Four M5 screws, 25 mm long with 9.5 mm heads, hold a foam wing down on a plywood seat, and each needs something in the foam to tighten against. Measured from the wing's flat underside, the nut's thread lies 2.2 to 10.2 mm below, and the foam above is open for the screw's head and a screwdriver. Lift at 3 g is 100 N and acts 21 mm behind the front pair of screws and 120 mm ahead of the rear pair, so it pulls each front corner up with about 43 N. What the screws tighten against is glued into 11.2 mm holes in the foam. The holes in the foam may stray by a few tenths of a millimetre as it shrinks, and the wing comes off after most flying days; 8,000 pieces a year.

Tightened on bare foam, a screw would sink in a little more each time the wing is fitted. The bush is a hard column instead: it stands on the plywood and takes the clamping force itself.

It is 13 mm high, so the screw reaches 12 mm below the wing and fills the whole thread. The body is 11 mm across. A flange 20 mm wide and 2 mm thick holds the foam down against lift, but not alone: 43 N on about 216 mm² is 0.20 MPa, which would crush light bead foam little by little. The glue round the body must share the load, so it has to cover the full 11 mm under the flange. That adds about 380 mm², and 43 N on both together is 0.07 MPa, which such foam can bear.

The bore is 6 mm for an M5 screw, which leaves half a millimetre all round for the foam's shrinkage. Unfilled nylon is tough enough, and 8,000 a year pays for a mould. Body and bore have 0.6° of draft, and the parting line runs under the flange.

CAD program (OpenSCAD, mm):

```openscad
// Wing bolt bush.

$fn = 96;

least_draft = 0.6;  // in bores and on seats
bush_d = 11;
bush_h = 13;
bush_bore = 6;  // M5, with room for the foam's shrinkage
bush_flange = 20;
bush_t = 2;

// What a drafted wall moves sideways over a height h
function draft(h) = h * tan(least_draft);

module bush() {
    seat = bush_h - bush_t;  // underside of the flange
    rotate_extrude()
        polygon([
            [bush_bore / 2, 0],
            [bush_d / 2 - draft(seat), 0],
            [bush_d / 2, seat],
            [bush_flange / 2, seat],
            [bush_flange / 2, bush_h],
            [bush_bore / 2 + draft(bush_h), bush_h]
        ]);
}

bush();
```
